- Hollow shaft of a robot joint's motor. It drives a strain wave gear and carries a brake.
- Datum: reducer's front face, z = 0, toward the rear.
- A cable tube, 31 mm outside, passes through. It turns slowly, with the joint's output.
- Wave generator: 35 mm bore, z = 0.5 to 15, pressed on. A lip seal runs on 35 mm just before it, another on 40 mm at z = 40 to 44.
- Ball bearings 40 x 52 x 7 from z = 44.5 and 94.5. A spring loads them with 230 N.
- Rotor: 50 mm bore, z = 57 to 89, bonded.
- Brake stack: 40 mm bore, z = 101.5 to 109. Two of its plates, at z = 104 to 105 and 108 to 109, have 3.8 mm tongues that reach 1.2 mm inward and must turn with the shaft.
- Encoder hub: M36 x 0.75 thread, stops at z = 109.5, ends at 114.
- 3.7 N m peak, 2,420 rpm, greased at the front. 2,000 a year.

Torque hardly matters: 3.7 N m in the thinnest nose wall, 1.5 mm, gives under 2 MPa. Running fits and seal wear decide. I turn the shaft from 42CrMo4, harden it, and grind the seats for gear, seals and bearings.

The bore is 32 mm, 0.5 mm clear of the cable tube all round. Outside, the diameters rise from both ends to a collar 52 mm across, so every piece slides on from its own side. The collar stops the rotor, whose seat is 0.06 mm under size for the adhesive. The nose is 35.04 mm, a press fit for the wave generator. The front seal runs on the nose too, and on a track of the same 35.04 mm the wave generator, pressed on across it, could score it and let grease past. The front bearing crosses the other seal's track, where the journal's 40.01 mm would give 0.01 mm of press. So the nose is 34.95 mm from its front end to z = 0, and the front journal 39.95 mm from z = 15 to 44: both pieces pass with 0.05 mm to spare, and the lips still run on shafts within h11. A taper 0.5 mm long leads from each track up to its press seat.

Shoulders 42 mm across locate both bearings by their inner rings only.

A keyway 4 mm wide and 1.4 deep runs out at the step down to the thread, so the brake plates drop in from the rear. It leaves 2.6 mm of wall. The thread ends in a relief groove, which lets the encoder hub seat hard on its shoulder and fix the height of the brake's springs.

The model, in CadQuery:

```python
"""Shoulder motor shaft."""

import cadquery as cq

GLUE_PLAY = 0.06  # for retaining compound
PRESS = 0.04  # on a ground seat
SEAT_OVER = 0.01  # k5 journals
SEAL_UNDER = 0.05  # of the seals' tracks, so that wave generator and front bearing pass without scoring them
LEAD = 0.5  # lead-in chamfer
BREAK = 0.3  # broken edge

BRIM = 3  # the flexspline's flange
SEAL_WIDTH = 4
BEARING_WIDTH = 7  # 68 series
SHIELD_SPIGOT = 1.5
SHIELD_HUB = 9
FRICTION_THICK, PRESSURE_THICK, RATCHET_THICK = 0.5, 1, 2
KEYWAY_WIDE = 4
KEYWAY_DEEP = 1.4
HUB_PITCH = 0.75
HUB_RELIEF = 1.2
HUB_LONG = 4.5

# z runs from the housing's front face toward the cap. Round sizes are radii.
spline = 14  # width of the circular spline
roller = 22  # width of the crossed roller bearing
rotor_r = 25
stack = 30
winding = 6
journal = 20
nose = 17.5
hub_r = 18  # of the encoder hub's thread
tube = 15.5

seat = spline + 1 + roller + BRIM
bearing_z = seat + SEAL_WIDTH + 0.5
stack_z = bearing_z + BEARING_WIDTH + 0.5 + winding
shield_z = stack_z + stack + winding + 0.5 + SHIELD_SPIGOT
rear_z = shield_z - SHIELD_SPIGOT
ratchet_z = shield_z + SHIELD_HUB + FRICTION_THICK
pressure_zs = (ratchet_z - FRICTION_THICK - PRESSURE_THICK,
               ratchet_z + RATCHET_THICK + FRICTION_THICK)
hub_z = pressure_zs[1] + PRESSURE_THICK + 0.5
shaft_end = hub_z + HUB_LONG


def shaft_profile():
    """Nose for seal and wave generator, front journal, collar and seat for the rotor, rear journal, thread for the encoder hub."""
    bore, start, shoulder = tube + 0.5, 0.5 - SEAL_WIDTH, journal + 1
    nose_seat, journal_seat = nose + PRESS / 2, journal + SEAT_OVER / 2
    nose_track, journal_track = nose - SEAL_UNDER / 2, journal - SEAL_UNDER / 2
    rotor, front = rotor_r - GLUE_PLAY / 2, bearing_z + BEARING_WIDTH
    stack_end = stack_z + stack + 1.5
    return [
        (bore, start),
        (nose_track - LEAD, start), (nose_track, start + LEAD),
        (nose_track, 0), (nose_seat, LEAD), (nose_seat, spline + 1),
        (journal_track - LEAD, spline + 1), (journal_track, spline + 1 + LEAD),
        (journal_track, bearing_z - LEAD), (journal_seat, bearing_z), (journal_seat, front),
        (shoulder, front), (shoulder, front + 1),
        (rotor_r + 1, front + 1), (rotor_r + 1, stack_z - 1),
        (rotor, stack_z - 1), (rotor, stack_end - BREAK), (rotor - BREAK, stack_end),
        (shoulder, stack_end), (shoulder, rear_z),
        (journal_seat, rear_z), (journal_seat, hub_z - BREAK), (journal_seat - BREAK, hub_z),
        (hub_r, hub_z), (hub_r, shaft_end - LEAD), (hub_r - LEAD, shaft_end),
        (bore, shaft_end),
    ]


def relief(r, pitch, z, wide):
    """The groove in which a thread ends."""
    inner = r - 0.7 * pitch
    return [(inner, z), (r, z), (r, z + wide), (inner, z + wide)]


shaft = cq.Workplane("XZ").polyline(shaft_profile()).close().revolve(360, (0, 0), (0, 1))

groove = (
    cq.Workplane("XZ")
    .polyline(relief(hub_r, HUB_PITCH, hub_z, HUB_RELIEF))
    .close()
    .revolve(360, (0, 0), (0, 1))
)

keyway = (
    cq.Workplane("YZ")
    .workplane(offset=journal - KEYWAY_DEEP)
    .center(0, (pressure_zs[0] + shaft_end) / 2)
    .slot2D(shaft_end - pressure_zs[0] + KEYWAY_WIDE, KEYWAY_WIDE, 90)
    .extrude(2 * KEYWAY_DEEP)
)

result = shaft.cut(groove).cut(keyway)
```
